The blind end of a 25 mm air cylinder needs a removable cover. Take its outer face as datum and measure inward.

- The housing has a 30 mm seat, 4 mm deep, followed by a 27 mm bore to 18.5 mm.
- A circlip for a 30 mm bore bears on the outer face. Outside that face, 3.5 mm remain to the end of the housing.
- A side drilling of 5.8 mm, centred at 14.5 mm depth, supplies the chamber and must stay open.
- The piston comes no nearer than 15.9 mm.
- Sealing is by a 23.5 × 2 mm O-ring.
- Pressure is up to 10 bar, which is 573 N on the 27 mm bore.
- Moist compressed air, 5 to 50 °C; 3,000 pieces a year.

The side drilling begins at 14.5 − 2.9 = 11.6 mm, so I end the cap at 11.5 mm. The air way stays fully open and the piston keeps more than 4 mm of distance.

It is a solid turned plug of 6061-T6, tumbled and anodised. At 573 N a disc this thick needs no strength calculation.

The 26.9 mm spigot centres the cap in the bore. The flange is 29.6 mm across and 4 mm thick. It sits loosely in the 30 mm seat and passes the thrust to the circlip. The O-ring groove starts at 6.5 mm, is 2.65 mm wide and has a 23.7 mm floor. This squeezes the 2 mm cord to 1.65 mm. The spigot's inner end has a 30° lead-in.

A 10 mm hub stands 3 mm out from the outer face, inside the circlip and within the housing.

CAD program (CadQuery, mm):

```python
"""Rear cap."""

from math import radians, tan
import cadquery as cq

LEAD = 0.3  # chamfer of flange and hub
SEAL_LEAD, SEAL_RAMP = 0.6, 0.6 / tan(radians(30))  # 30 degree lead-in that a seal passes
ENTRY_D = 27
SEAT_D, SEAT_DEEP = 30, 7.5
CLIP_DEEP = 3.5
COVER_FLANGE_D, COVER_FLANGE_T, SPIGOT_D = SEAT_D - 0.4, SEAT_DEEP - CLIP_DEEP, ENTRY_D - 0.1  # the spigot alone centres a cover
ORING_AT = 6.5
ORING_GROOVE_D = 23.7
ORING_GROOVE_W = 2.65
CAP_L, CAP_HUB_D, CAP_HUB_L = 11.5, 10, 3


def turned(points):
    """A round piece, from the (diameter, z) corners of its half section."""
    return (
        cq.Workplane("XZ")
        .polyline([(d / 2, z) for d, z in points])
        .close()
        .revolve(360, (0, 0, 0), (0, 1, 0))
    )


def ring(inner, outer, start, width):
    """A plain ring or groove."""
    return turned([(inner, start), (outer, start), (outer, start + width), (inner, start + width)])


def cover_rim(spigot_end):
    """Flange and spigot, from the outer face inward."""
    return [(COVER_FLANGE_D - 2 * LEAD, 0), (COVER_FLANGE_D, LEAD), (COVER_FLANGE_D, COVER_FLANGE_T),
            (SPIGOT_D, COVER_FLANGE_T), (SPIGOT_D, spigot_end - SEAL_RAMP), (SPIGOT_D - 2 * SEAL_LEAD, spigot_end)]


hub = cq.Workplane("XY").circle(CAP_HUB_D / 2).extrude(-CAP_HUB_L).faces("<Z").edges().chamfer(LEAD)

cap = (
    turned([(0, 0), *cover_rim(CAP_L), (0, CAP_L)])
    .cut(ring(ORING_GROOVE_D, ENTRY_D, ORING_AT, ORING_GROOVE_W))
    .union(hub)
)

result = cap
```
